When the camera lift of a sewer crawler is slid 14 mm back on its deck, it must plug itself into a socket in the chassis front; this part holds the plug. With x forward and z up from the middle axle's centre, the socket's axis is at z = 17, its nose ends at x = 192.5 and its plate at x = 192. The plug has a collar 15.9 mm across and 5 mm long, which floats in a rubber sleeve 19 mm across and 5 mm long and is kept in by a plate of 41.6 x 23.6 x 2 mm with two M2.5 screws at y = ±15.5, z = 13. Its leads rise through a 14.5 mm hole at x = 208.5 into the lift's underside at z = 58, which is 56 mm wide, reaches x = 221 and has four M4 screws at x = 199.5 and 214, y = ±20. It stands in the way of the pipe's debris, and 150 a year are needed.

The block hangs under the lift and faces the socket, so its rear face stands at x = 193.2, 0.7 mm clear of the socket's nose. The plug then seats before metal meets metal.

It is milled from a 6061 block 27.8 mm thick. From the rear come a 2 mm recess for the retaining plate, an 18.4 mm seat that squeezes the rubber sleeve by 0.6 mm, and an 11 mm bore for the leads. A 14.5 mm hole from above meets that bore and turns the leads upward. Round its mouth a groove takes an O-ring, which seals the block to the lift.

A sleeve 5 mm long is too long for this seat, which is as deep as the plug's collar is long. Round the collar it has room for about 340 mm³, but such a sleeve holds 425 mm³ of rubber, which gives way but doesn't shrink; it would keep the plate over 1 mm off its recess, and so against the socket. So the sleeve's designer is asked to shorten it from 5 to 3.6 mm. Its 306 mm³ then leave a tenth of the room free, and the plate closes.

Below, the outline is a half round of 28 mm radius about the plug's axis. It has no corner to catch debris, and leaves about 5 mm of metal outside the retaining plate's corners. The four screws come from above into blind threads, so nothing stands out at the front. Tumbling breaks the edges before anodising.

The model, in FreeCAD:

```python
"""Nose block."""

import math
import FreeCAD as App
import Part
from FreeCAD import Vector

SIDES = (1, -1)
SOCKET_Z = 17
NOSE_REAR, NOSE_FRONT, NOSE_HALF, NOSE_TOP, NOSE_BORE = 193, 221, 28, 58, 208.5
NOSE_SCREWS = [(x, 20 * s) for s in SIDES for x in (199.5, 214)]
NOSE_FACE, PLUG_SLEEVE = NOSE_REAR + 0.2, (15.9, 19, 5)  # the plug floats in a rubber sleeve; its seat is 5 deep for the collar, the sleeve itself is to be shortened to 3.6
PLUG_PLATE = 2
PLUG_SCREWS = [(15.5 * s, -4) for s in SIDES]
PITCH = {2: 0.4, 2.5: 0.45, 3: 0.5, 4: 0.7, 5: 0.8, 6: 1, 8: 1.25, 10: 1.5, 12: 1.75, 14: 1.5, 16: 1.5, 20: 1.5}
GROOVE = {1.2: (1.65, 0.9), 1.5: (2, 1.15), 2: (2.7, 1.5)}  # O-ring cord: width and depth of its groove
X, Z = Vector(1, 0, 0), Vector(0, 0, 1)


def thread_depth(m, grip):
    return math.ceil(2 * (grip + 1.5 * PITCH[m])) / 2


def tapped(place, way, m, grip):
    """A blind thread for a screw that enters so far, with its tap drill below."""
    thread, core = thread_depth(m, grip), (m - PITCH[m]) / 2
    deep = thread + 2 * PITCH[m]
    return [
        Part.makeCylinder(m / 2, thread, place, way),
        Part.makeCylinder(core, deep, place, way),
        Part.makeCone(core, 0, 0.6 * core, place + way * deep, way),
    ]


def groove(centre, radius, land, cord):
    """An O-ring groove round an opening, in the face that looks up at centre."""
    wide, deep = GROOVE[cord]
    base = centre - Z * deep
    outer = Part.makeCylinder(radius + land + wide, deep, base)
    return outer.cut(Part.makeCylinder(radius + land, deep, base))


def shield(inset, a, b):
    half, top = NOSE_HALF - inset, NOSE_TOP - 2 * inset
    left, right = Vector(a, -half, SOCKET_Z), Vector(a, half, SOCKET_Z)
    top_left, top_right = Vector(a, -half, top), Vector(a, half, top)
    edges = [
        Part.Arc(left, Vector(a, 0, SOCKET_Z - half), right).toShape(),
        Part.LineSegment(right, top_right).toShape(),
        Part.LineSegment(top_right, top_left).toShape(),
        Part.LineSegment(top_left, left).toShape(),
    ]
    return Part.Face(Part.Wire(edges)).extrude(X * (b - a))


nose = shield(0, NOSE_FACE, NOSE_FRONT)
nose = nose.makeChamfer(1.2, [e for e in nose.Edges if e.BoundBox.XMin > NOSE_FRONT - 0.1])

recess = shield(5.5, NOSE_FRONT - 1.5, NOSE_FRONT)
recess = recess.makeFillet(4, [e for e in recess.Edges if e.BoundBox.XLength > 1 and e.CenterOfMass.z > 40])
nose = nose.cut(recess)

room = 14.5 / 2
nose = nose.cut(Part.makeCylinder(room, NOSE_TOP - SOCKET_Z + 9, Vector(NOSE_BORE, 0, SOCKET_Z - 9)))  # cable way
nose = nose.cut(groove(Vector(NOSE_BORE, 0, NOSE_TOP), room, 1.2, 1.5))

plug_seat = Part.makeBox(PLUG_PLATE, 42, 24, Vector(NOSE_FACE, -21, SOCKET_Z - 12))
plug_seat = plug_seat.makeFillet(4.2, [e for e in plug_seat.Edges if abs(e.tangentAt(e.FirstParameter).x) > 0.9])
nose = nose.cut(plug_seat)

seat_floor = NOSE_FACE + PLUG_PLATE
for y, z in PLUG_SCREWS:
    for tool in tapped(Vector(seat_floor, y, SOCKET_Z + z), X, 2.5, 6):
        nose = nose.cut(tool)

sleeve, lead = (PLUG_SLEEVE[1] - 0.6) / 2, 0.4
middle = Vector(seat_floor, 0, SOCKET_Z)
nose = nose.cut(Part.makeCylinder(sleeve, PLUG_SLEEVE[2], middle, X))
nose = nose.cut(Part.makeCone(sleeve + lead, sleeve, lead, middle, X))
nose = nose.cut(Part.makeCylinder(11 / 2, NOSE_BORE - NOSE_FACE, Vector(NOSE_FACE, 0, SOCKET_Z), X))

for x, y in NOSE_SCREWS:
    for tool in tapped(Vector(x, y, NOSE_TOP), -Z, 4, 6):
        nose = nose.cut(tool)

result = nose.removeSplitter()
Part.show(result)
```
